When the door is slammed, the striker runs past its latched position. Something has to catch it softly before steel meets steel, and then press lightly on it so that it doesn't rattle.

The striker is a 9 mm round bar, upright in the latch. Take its latched axis as origin, with x in the direction it enters. It may sit 1.5 mm off line to either side. A steel slot stops it after a further 5.5 mm or so.

Behind it is a nylon pocket, 12.2 mm wide at its open top and 12.0 mm at the floor, which ends at x = 18.1. The floor starts at x = 11.1 and carries a 3.4 mm peg, 4 mm high, at x = 14.7 on the centre line. A steel plate closes the pocket 12.6 mm above the floor. Ahead of the floor, the fork that holds the bar turns 2.1 mm below the floor's level.

Number: 180,000 a year. Temperature: -40 to 80 °C, wet.

I fill the pocket with an EPDM block, compression moulded, 12 mm wide and 12.6 mm high. It reaches forward from the pocket's end to the bar, 14.9 mm long. The pocket's end wall takes the thrust, and the closing plate keeps the block down.

The front has a shallow hollow of 7 mm radius. That is wider than the bar's 4.5 mm, so a striker 1.5 mm off line still lands in it. Its deepest point stands 0.3 mm into the latched bar's place, and this light squeeze stops the rattle.

Behind the hollow the block is 13.9 mm long. When the bar reaches the end of its slot the block is shortened by about 6 mm, or 43 %. Rubber gives way only where it has room, and the pocket shuts in the rear 7 mm on every side. The front overhangs the pocket's floor, but it can bulge only 2.1 mm downward before it meets the fork. The bar pushes some 600 mm³ of rubber aside and only about a third of that finds room round the block, so a solid block goes hard before the steel takes over. An upright opening therefore goes right through it, 8 mm wide and 5 mm long, on the centre line from x = 6.2 to 11.2. With its 1 mm corners it gives another 490 mm³ of room. Some 110 mm³ are then left for the 200 mm³ round the block, so the steel takes over before the pocket is full. The opening leaves 2 mm of rubber on every side. The wall ahead of it bends under the latched bar, and so presses on it more lightly than a solid block does.

A 3 mm hole goes over the 3.4 mm peg, and this press fit keeps the block from creeping forward.

The part in FreeCAD (millimetres):

```python
"""Buffer. The latched striker's axis stands at x = -4.8, y = 54; it enters toward -x, and z = 0 is the pocket's floor."""

import FreeCAD as App
import Part
from FreeCAD import Vector

deck_z = 24
fork_at = (-5, 73)
striker_y = 54
slot_w = 12
slot_near, slot_far = striker_y - slot_w / 2, striker_y + slot_w / 2
buffer_x = -23
buffer_z = 11.4
buffer_peg_at = (-19.5, striker_y)
buffer_peg_d = 3

height = deck_z - buffer_z


def rounded_box(length, width, corner):
    box = Part.makeBox(length, width, height, corner)
    upright = [e for e in box.Edges if e.BoundBox.ZLength > height / 2]
    return box.makeFillet(1, upright)


body = rounded_box(14.9, slot_far - slot_near, Vector(buffer_x + 0.1, slot_near, 0))

# the latched striker squeezes this seat 0.3 mm
seat = Part.makeCylinder(14 / 2, height, Vector(fork_at[0] + 3, striker_y, 0))
peg_hole = Part.makeCylinder(buffer_peg_d / 2, height, Vector(*buffer_peg_at, 0))

# room for the rubber that the bar pushes aside; 2 mm stay on every side
opening = rounded_box(5, 8, Vector(buffer_x + 9.5 - 5 / 2, striker_y - 8 / 2, 0))

result = body.cut(seat).cut(peg_hole).cut(opening)
Part.show(result)
```
